- Holds an electrical socket inside a steel battery housing, just under the lid, while the next module is pushed down onto it.
- Datum: inner face of the end wall (x = 0), socket centre line (y = 0), underside of the socket's flange (z = 0).
- Socket: centre at x = 73.8; flange 52 x 146, held by two M4 screws at y = ±65. Four contact tails, 13 diameter, hang up to 12 below the flange within y = ±43, and cables bolt on from below.
- End wall: two M5 studs at y = ±53, z = -14.
- Load: about 120 N downward, from the contacts and a foam seal.
- Room: cell block at x = 160; side wall at y = 124.
- 100,000 a year; dry inside.

The socket hangs 74 mm out from the wall, so 120 N makes 8.9 N m at the root. A plain angle in thin sheet would nod there. I fold a cheek down each side, 45 mm deep, and let the cheeks bear directly on the wall. The studs then pull near the top and the cheeks push at the bottom. With 31 mm between them, the pull is 8.9 / 0.031 = 290 N, or 145 N a stud.

That lets the sheet be 1.21 mm. It is galvanised, since the inside is dry and needs no paint, and it is blanked, pierced and folded. The top is 106 x 164 mm and carries the whole flange. A 30 x 102 mm window lets the contact tails and their cables through. Clinch nuts go into two holes beside it, so the socket is screwed on from above without anyone holding a nut. The back flange is 26 mm deep and takes the two studs.

CAD program (OpenSCAD, mm):

```openscad
// Socket shelf.

$fn = 96;

WIDTH = 732;
SHEET = 1.21;
CLEAR = 5.5;  // clearance hole for M5
CLINCH = 5.4;  // shank of the M4 clinch part
COVER_DEPTH = 35;
BOX_X = WIDTH / 2 - COVER_DEPTH;
ROOM_X = BOX_X - SHEET;
CONNECTOR_X = -256;  // off centre: a tier turned round does not seat
NOSE_W = 28;
NOSE_L = 100;
NOSE_R = 6;
FLANGE_HOLE_Y = 65;
SHELF_L = 106;
SHELF_W = 164;
SHELF_BACK = 26;
SHELF_SIDE = 45;
SHELF_STUD_Y = 53;  // the studs pull at the top, and the cheeks push at the bottom
SHELF_STUD_Z = 14;

middle = [ROOM_X + CONNECTOR_X, 0];
eps = 0.01;

function pair(x = 0, y = 0, about = [0, 0]) = [about - [x, y], about + [x, y]];

// Punches through a sheet that lies on the XY plane.
module holes(d, points, reach = 10) {
    for (p = points)
        translate(p) cylinder(d = d, h = 2 * reach, center = true);
}

// A rectangle to the right of and below the origin, with its top left corner rounded.
module corner(across, down, r) {
    polygon([
        [across, 0], [across, -down], [0, -down],
        for (a = [180 : -3.75 : 90]) [r + r * cos(a), -r + r * sin(a)]
    ]);
}

// Profile of a sheet with one bend; its outer corner is at the origin.
module folded(across, down) {
    difference() {
        corner(across, down, 2 * SHEET);
        translate([SHEET, -SHEET]) corner(across, down, SHEET);
    }
}

// The opening for the socket's contact tails and their cables; it has the outline of the socket's nose, with play all round.
module nose_window(play, at) {
    translate([at[0], at[1], -10])
        linear_extrude(20)
            offset(r = NOSE_R + play)
                square([NOSE_W - 2 * NOSE_R, NOSE_L - 2 * NOSE_R], center = true);
}

// A console with two stiffening cheeks; x = 0 lies on the end wall, z = 0 is its top.
module shelf() {
    start = 3 * SHEET;
    y = SHELF_W / 2 - SHEET / 2;
    difference() {
        union() {
            // top and cheeks
            translate([start, 0, 0])
                rotate([90, 0, 90])
                    linear_extrude(SHELF_L - start)
                        for (side = [0, 1])
                            mirror([side, 0])
                                translate([-SHELF_W / 2, 0])
                                    folded(SHELF_W / 2 + eps, SHELF_SIDE);

            // back flange
            rotate([90, 0, 0])
                linear_extrude(SHELF_W - 2 * start, center = true)
                    folded(start + eps, SHELF_BACK);

            // the cheeks bear on the wall
            for (p = pair(y = y))
                translate([0, p[1] - SHEET / 2, -SHELF_SIDE])
                    cube([start + eps, SHEET, SHELF_SIDE - 2 * start]);
        }
        rotate([90, 0, 90])
            holes(CLEAR, pair(SHELF_STUD_Y, about = [0, -SHELF_STUD_Z]));
    }
}

difference() {
    shelf();
    nose_window(1, middle);
    holes(CLINCH, pair(y = FLANGE_HOLE_Y, about = middle));
}
```
